In the saw's tilting cradle, two upright guide rods of 20 mm diameter are each held at the lower end by a lug. The rod's end face rests on the lug, and an M8 bolt from below enters the rod. The rod's axis is 95 mm from the face of a 10 mm steel end plate, to which the lug is welded; the plate is at least 86 mm wide there.

One lug is also the lower stop for the sliding block, which surrounds the rod. If someone keeps winding the handwheel, the block presses down with about 2 kN. The rod must be free to find its line before the bolt is tightened. Both lugs are to be alike, which makes 600 a year.

The stop load decides this piece. It acts about 95 mm from the weld, and I count on no help from the rod: 2,000 × 95 = 190 Nm. With a root 70 mm wide, a 10 mm plate sees 190,000 / (70 × 10² / 6) = 163 MPa. At 8 mm it would be 254 MPa, above the 235 at which S235 yields. So it is 10 mm, laser cut from plate.

The 70 mm root leaves some end plate on each side for the weld. Bending falls toward the rod, so the lug tapers to 40 mm at its end, 18 mm past the rod's axis. It is still about 45 mm wide at the rod, where the block lands.

The hole is 9 mm for the M8 bolt, and this play lets the rod settle before it is clamped.

CAD program (OpenSCAD, mm):

```openscad
// Rod lug.

$fn = 96;

CRADLE_Y = [40, 510];
GUIDE_Y = [145, 415];

root = GUIDE_Y[1] - CRADLE_Y[1];

thickness = 10;
root_width = 70;
tip_width = 40;
tip_y = 18;
tip_radius = 8;
hole_d = 9;
eps = 0.01;

module outline() {
    polygon([
        [-root_width / 2, root],
        [root_width / 2, root],
        [tip_width / 2, tip_y],
        [-tip_width / 2, tip_y]
    ]);
}

// Rounded at the tip, square at the root
module profile() {
    hull() {
        offset(r = tip_radius) offset(delta = -tip_radius) outline();
        polygon([[-root_width / 2, root], [root_width / 2, root], [0, 0]]);
    }
}

difference() {
    translate([0, 0, -thickness])
        linear_extrude(height = thickness)
            profile();

    translate([0, 0, -thickness - eps])
        cylinder(d = hole_d, h = thickness + 2 * eps);
}
```
